- This is the rear half of a two-stage fan's duct, with the second motor. It also takes all the leads rearward.
- Datum: fan axis and the joint face with the front half.
- Envelope 40 x 40, 33 long. Four M3 screws on a square of 32 clamp it with about 330 N each; the upper two bear on 7 mm washers.
- The front half has two 5.2 mm spigots, 1.5 high, round the screws at upper right and lower left, seen from the front. Its three webs, 120° apart, meet this half's at the joint; the one at 30° below the right brings the front motor's four leads.
- Motor: bearing tube 8 across, 6 long, bonded in, shoulder 9 behind the joint.
- Rotor: 37 across the tips, 11 to 26.3 behind the joint. No guard stands behind it; the fan has power only when plugged into its network switch.
- Eight 0.7 mm leads must run along the right side, 7 to 12.5 below the axis, and stay put.
- The floor below has two beads 1.2 high, 9 either side of centre, 3 wide on top with 45° flanks, from 6 behind the joint.
- Fire class V-0; 60,000 a year.

PBT-GF30 V0, injection moulded with four slides, gives a duct that stays round and bears the screws: 330 N over the 26 mm² under a washer is about 13 MPa.

The leads decide the right side. A broad web with a groove brings one motor's leads out, and a channel takes all eight to the rear. In the end flange they lie behind a 0.8 mm hook. Its 1 mm gap lets the 0.7 mm leads in one at a time, so a bundle can't spring out.

Grooves 1.35 deep clear the floor's beads by 0.15. Recesses of 5.5 mm take the spigots. The motor's socket has six ribs that centre the tube in its glue. With the shoulder 9 mm behind the joint, the rotor lies 6.7 mm inside the open end, and the three webs are deep enough to act as vanes.

The model, in CadQuery:

```python
"""Outlet housing. Seen from the front, x runs to the right, y down, and z rearward from the joint face."""

from math import cos, radians, sin, tan
import cadquery as cq

DRAFT = 0.6
FAN, FAN_CORNER, FAN_EDGE, SEAM = 40, 4, 0.3, 0.1
OUTLET_LENGTH = 33
JOINT_FLANGE, END_FLANGE, TUBE_D = 4, 5, 42
RIB_GAP = 2.5  # the outlet half's corner ribs stop short of its joint flange
KEY_W, KEY_H = 1.6, 2.8  # rebate in one corner of the outlet flange
BORE = 38
HOLE_PITCH = 32
FAN_HOLE = 3.4
BASE_WALL = 1.4
OUTLET_SEAT = 9  # the outlet has no guard: its rotor lies deep, and has power only inside the switch
WEB, LEAD_WEB, LEAD_ANGLE = 1.8, 4.4, 30  # three webs, one of them grooved
GROOVE_W, GROOVE_H, GROOVE_END, LEAD_R, LEAD_WINDOW = 2.2, 2, 21.5, 8, 3.4
CHANNEL_R, CHANNEL_TOP, CHANNEL_BOTTOM = 20, 7.4, 12.3  # takes the leads along the right side, so far below the axis
HOOK_T, HOOK_GAP = 0.8, 1  # the leads are laid in one by one behind a hook in the outlet flange
SPIGOT_D, SPIGOT_H, SPIGOT_PLAY = 5.2, 1.5, 0.3
STEM_D = 8
STEM_L = 6
BOND, GRIP, RIB_W = 0.3, 0.06, 1.2  # on the diameter of the stem: room for epoxy, and the grip of six ribs that centre it
HUB_D = 24
BEAD_X = 9
BEAD_W = 3
BEAD_H = 1.2
BEAD_PLAY = 0.15


def slope(height):
    return height * tan(radians(DRAFT))


def ribbed(d):
    """The room for a glued stem of diameter d, with six ribs that centre it."""
    room = stem(d + BOND)
    for angle in (0, 60, 120):
        rib = cq.Workplane("XY").rect(2 * d, RIB_W).extrude(STEM_L)
        room = room.cut(rib.rotate((0, 0, 0), (0, 0, 1), angle))
    return room.union(stem(d - GRIP))


def channel_floor(y):
    """A point on the floor of the lead channel, which lies square to the grooved web."""
    return (CHANNEL_R - y * sin(radians(LEAD_ANGLE))) / cos(radians(LEAD_ANGLE)), y


def housing_outside(length):
    """Two square flanges on a tube, with four corner ribs that stop short of the joint flange. z runs from the joint face to the open end."""
    top, out = length - END_FLANGE, FAN * 0.75
    lean = 2 * slope(out - TUBE_D / 2)
    waist = (
        cq.Workplane("XZ")
        .polyline([
            (TUBE_D / 2, JOINT_FLANGE + lean / 2),
            (out, JOINT_FLANGE - lean / 2),
            (out, top + lean / 2),
            (TUBE_D / 2, top - lean / 2),
        ])
        .close()
        .revolve(360, (0, 0, 0), (0, 1, 0))
    )
    for angle in (45, 135):
        rib = (
            cq.Workplane("XY", origin=(0, 0, JOINT_FLANGE + RIB_GAP))
            .rect(2 * out, 2 * FAN_CORNER * cos(radians(45)))
            .extrude(length)
            .rotate((0, 0, 0), (0, 0, 1), angle)
        )
        waist = waist.cut(rib)

    outside = (
        cq.Workplane("XY")
        .box(FAN, FAN, length, centered=(True, True, False))
        .edges("|Z").fillet(FAN_CORNER)
        .faces(">Z").edges().chamfer(FAN_EDGE)
        .faces("<Z").edges().chamfer(SEAM)
        .cut(waist)
    )

    # the lead channel, and grooves over the tray's beads
    low = CHANNEL_BOTTOM + 0.5
    channel = (
        cq.Workplane("XY")
        .polyline([channel_floor(CHANNEL_TOP), (out, CHANNEL_TOP), (out, low + slope(out)), channel_floor(low)])
        .close()
        .extrude(top)
    )
    outside = outside.cut(channel)
    half, depth = BEAD_W / 2 + BEAD_H + 2 * BEAD_PLAY, BEAD_H + BEAD_PLAY
    groove = (
        cq.Workplane("XY", origin=(0, FAN / 2, JOINT_FLANGE + 1))
        .polyline([(-half, 0), (-half + depth, -depth), (half - depth, -depth), (half, 0)])
        .close()
        .extrude(length - JOINT_FLANGE - 1)
    )
    for x in (-BEAD_X, BEAD_X):
        outside = outside.cut(groove.translate((x, 0, 0)))

    key = cq.Workplane("XY", origin=(-FAN / 2, FAN / 2, top)).rect(2 * KEY_W, 2 * KEY_H).extrude(END_FLANGE)
    return outside.cut(key)


def stem(d):
    """Outside of the motor's bearing tube"""
    return cq.Workplane("XY").circle(d / 2).extrude(STEM_L)


length = OUTLET_LENGTH
seat = OUTLET_SEAT

hub = HUB_D / 2
under, boss = seat - BASE_WALL, STEM_D / 2 + BASE_WALL
hollow = (
    cq.Workplane(obj=cq.Solid.makeCone(hub - BASE_WALL + slope(under), hub - BASE_WALL, under))
    .faces(">Z").edges().fillet(BASE_WALL / 3)
)

part = housing_outside(length)

# the channel passes the flange behind its hook
edge, hook, tip = FAN / 2 + 1, FAN / 2 - HOOK_T, CHANNEL_TOP + HOOK_GAP
passage = (
    cq.Workplane("XY", origin=(0, 0, length))
    .polyline([
        channel_floor(CHANNEL_TOP),
        (edge, CHANNEL_TOP),
        (edge, tip),
        (hook, tip),
        (hook, CHANNEL_BOTTOM),
        channel_floor(CHANNEL_BOTTOM),
    ])
    .close()
    .extrude(-(END_FLANGE + 0.5), taper=DRAFT)
)
part = part.cut(passage)
part = part.cut(cq.Workplane(obj=cq.Solid.makeCone(BORE / 2 - slope(length), BORE / 2, length)))

# webs, which meet those of the other half as fixed vanes, and the hollow motor base
for turn, thick in ((0, LEAD_WEB), (120, WEB), (240, WEB)):
    web = (
        cq.Workplane("YZ", origin=(hub - 1, 0, 0))
        .polyline([
            (-thick / 2, 0),
            (thick / 2, 0),
            (thick / 2 - slope(seat), seat),
            (-thick / 2 + slope(seat), seat),
        ])
        .close()
        .extrude(BORE / 2 - hub + 1)
        .rotate((0, 0, 0), (0, 0, 1), LEAD_ANGLE + turn)
    )
    part = part.union(web)
part = part.union(cq.Workplane(obj=cq.Solid.makeCone(hub + slope(seat), hub, seat)))
part = part.cut(hollow)
part = part.union(cq.Workplane("XY", origin=(0, 0, seat - STEM_L)).circle(boss).extrude(STEM_L))
part = part.cut(ribbed(STEM_D).translate((0, 0, seat - STEM_L)))

# the leads drop through the base and lie in the broad web
window = cq.Workplane("XY").center(LEAD_R, 0).circle(LEAD_WINDOW / 2).extrude(seat)
lead_groove = (
    cq.Workplane("XY", origin=(LEAD_R, 0, 0))
    .box(GROOVE_END - LEAD_R, GROOVE_W, GROOVE_H, centered=(False, True, False))
)
part = part.cut(window.union(lead_groove).rotate((0, 0, 0), (0, 0, 1), LEAD_ANGLE))

# two spigots on the inlet half centre the outlet half, and the four fan screws clamp both
sockets = (
    cq.Workplane("XY")
    .pushPoints([(HOLE_PITCH / 2, -HOLE_PITCH / 2), (-HOLE_PITCH / 2, HOLE_PITCH / 2)])
    .circle((SPIGOT_D + SPIGOT_PLAY) / 2)
    .extrude(SPIGOT_H + SPIGOT_PLAY)
)
part = part.cut(sockets)
part = part.cut(cq.Workplane("XY").rarray(HOLE_PITCH, HOLE_PITCH, 2, 2).circle(FAN_HOLE / 2).extrude(length))
screw_cone = cq.Workplane(
    obj=cq.Solid.makeCone(
        FAN_HOLE / 2,
        FAN_HOLE / 2 + slope(length - JOINT_FLANGE),
        length - JOINT_FLANGE,
    )
)
for x in (-HOLE_PITCH / 2, HOLE_PITCH / 2):
    for y in (-HOLE_PITCH / 2, HOLE_PITCH / 2):
        part = part.cut(screw_cone.translate((x, y, JOINT_FLANGE)))

result = part
```
